Three pairs of switch blades are earthed by swinging down on to this part inside a gas tank. Depth y is measured from the cover face, z from the floor and u from the panel's datum. The pairs lie at y = 412, 572 and 732, with 10 mm between their blades, and their tips stop near u = -138, z = 730. The part leaves the tank through its front wall, at y = 260 to 263, where it is brazed in from outside. There an M10 screw at u = -165, y = 237 clamps earth conductors to it. A rail outside the wall reaches up to z = 724, and screw and conductors need room above it. At the back a slot of 26 × 11 mm at y = 871, u = -165, z = 737 gives support. It must carry 20 kA for 3 s. Yearly need: 1,200.

One piece of copper avoids bolted joints between the phases inside a tank that nobody can open. It is cut from 10 mm plate: a spine 25 mm wide with three teeth that reach 52 mm from its centre line. Its tail tapers to find the rear slot.

The front end is bent up by 20 mm, so that the tab passes the wall at z = 752 to 762, 28 mm above the rail. The teeth are cut 11 mm wide and then milled to 10 mm, because the blades need true faces. Chamfers of 1.5 mm on top lead the blades on.

The spine's 250 mm² carries 20 kA at 80 A/mm², a rise of about 130 K in 3 s. The teeth have only 10 × 10 mm between blade tip and spine. That short neck relies on heat flowing out at both ends, and must be tested.

The model, in build123d:

```python
"""Earth comb. Three earth contacts on one spine; the blades ride on over their chamfers. The spine's tab stands out through the tank's front, clear above
the drive rail, and is silver-brazed there from outside. Here x = 0 lies at u = -165, and z = 0, the spine's underside, 732 above the floor; y is from the cover face."""

import math
from build123d import *

CLEAR = {5: 5.5, 6: 6.6, 8: 9, 10: 11}
EARTH_Y = 237
COMB_Z = 732
COMB_W = 25
COMB_T = 10
COMB_REACH = 52
LEAD_IN = 1.5
TAB_Z, JOGGLE_Y, COMB_END_Y = 752, (280, 335), 895
PHASE_PITCH = 160
PHASE_Y = [412 + k * PHASE_PITCH for k in range(3)]
BAR_W = 30
BAR_T = 10
CUT = Mode.SUBTRACT
UP = (Align.CENTER, Align.CENTER, Align.MIN)


def side(x):
    return Plane.YZ.offset(x)


def pads(w, h, *places, r=0, mode=Mode.ADD):
    with Locations(*(places or [(0, 0)])):
        RectangleRounded(w, h, r, mode=mode) if r else Rectangle(w, h, mode=mode)


def field(x0, x1, y0, y1, r=0, mode=Mode.ADD):
    pads(abs(x1 - x0), abs(y1 - y0), ((x0 + x1) / 2, (y0 + y1) / 2), r=r, mode=mode)


def outline(points, r=0, mode=Mode.ADD):
    """A polygon with its corners rounded; a third number is that corner's own radius or, if negative, its chamfer."""
    face = Face(Wire.make_polygon([Vector(*p[:2]) for p in points]))
    radii = [p[2] if len(p) > 2 else r for p in points]
    for radius in sorted(set(radii) - {0}):
        corners = [Vector(*p[:2]) for p, own in zip(points, radii) if own == radius]
        vertices = [v for v in face.vertices() if Vector(v) in corners]
        face = face.fillet_2d(radius, vertices) if radius > 0 else face.chamfer_2d(-radius, -radius, vertices)
    add(face if face.normal_at().Z > 0 else -face, mode=mode)


def ease(sketch, inside, outside=0):
    """Rounds the sharp inside and outside corners of a sketch's rim."""
    for radius, convex in ((inside, False), (outside, True)):
        face, corners = sketch.face(), []
        for vertex in face.outer_wire().vertices() if radius else ():
            ways = [edge % end * (1 - 2 * end) for edge in face.edges() for end in (0, 1) if (edge @ end - Vector(vertex)).length < 1e-4]
            between = ways[0] + ways[1]
            if between.length > 0.1 and face.is_inside(Vector(vertex) + between.normalized() * 0.02) == convex:
                corners.append(vertex)
        if corners:
            fillet(corners, radius)


def band(points, t, radius, aside=0):
    """A face of width t along a line whose corners have that radius, or aside from it."""
    line, faces = [Vector(*p) for p in points], []
    ways = [(b - a).normalized() for a, b in zip(line, line[1:])]
    lefts = [Vector(-w.Y, w.X) for w in ways]
    for shift in (aside + t / 2, aside - t / 2):
        start = here = line[0] + lefts[0] * shift
        edges = []
        for k, corner in enumerate(line[1:-1]):
            hand = math.copysign(1, ways[k].cross(ways[k + 1]).Z)
            setback = radius * math.tan(math.radians(ways[k].get_angle(ways[k + 1])) / 2)
            centre = corner - ways[k] * setback + lefts[k] * (hand * radius)
            arc = [centre + n.normalized() * (shift - hand * radius) for n in (lefts[k], lefts[k] + lefts[k + 1], lefts[k + 1])]
            edges += [Edge.make_line(here, arc[0]), Edge.make_three_point_arc(*arc)]
            here = arc[2]
        end = line[-1] + lefts[-1] * shift
        faces.append((start, end, edges + [Edge.make_line(here, end)]))
    (a0, a1, left), (b0, b1, right) = faces
    return Face(Wire([*left, Edge.make_line(a1, b1), *right, Edge.make_line(b0, a0)]))


def folded(points, t, r=None):
    """The section of a sheet of thickness t, bent along this centre line at the inside radius r."""
    add(band(points, t, (r or t) + t / 2))


def peg(d, z0, z1, *places, mode=Mode.ADD):
    """Round, along z, at places (x, y)."""
    with Locations(*[(x, y, z0) for x, y in places or [(0, 0)]]):
        Cylinder(d / 2, z1 - z0, align=UP, mode=mode)


def drill(d, z0, z1, *places):
    peg(d, z0, z1, *places, mode=CUT)


def comb_cuts():
    """Sections (y, z) of what is milled off each side of the three contacts, from where along them."""
    half = BAR_T / 2
    side_cut = [(half, -1), (half + 4, -1), (half + 4, COMB_T + 1), (half - LEAD_IN - 1, COMB_T + 1), (half, COMB_T - LEAD_IN)]
    return [[(y + s * v, z) for v, z in side_cut] for y in PHASE_Y for s in (-1, 1)], COMB_W / 2 + 7


milled = True

mid, tab, (cuts, root) = COMB_T / 2, TAB_Z - COMB_Z + COMB_T / 2, comb_cuts()
with BuildPart() as comb:
    with BuildSketch() as plan:
        outline([(s * x, y) for s in (1, -1) for x, y in ((COMB_W / 2, JOGGLE_Y[1] + 20), (COMB_W / 2, COMB_END_Y - 15), (5, COMB_END_Y))[::s]])
        for y in PHASE_Y:
            field(0, COMB_REACH, y - BAR_T / 2 - 0.5, y + BAR_T / 2 + 0.5, 4)
        ease(plan, 5)
    extrude(amount=COMB_T)
    with BuildSketch(side(0)):
        folded([(EARTH_Y - BAR_W / 2, tab), (JOGGLE_Y[0], tab), (JOGGLE_Y[1], mid), (JOGGLE_Y[1] + 20, mid)], COMB_T, 1.2 * COMB_T)
    extrude(amount=COMB_W / 2, both=True)
    drill(CLEAR[10], tab - mid, tab + mid, (0, EARTH_Y))
    if milled:
        with BuildSketch(side(root)):
            for cut in cuts:
                outline(cut)
        extrude(amount=COMB_REACH, mode=CUT)

result = comb.part
```
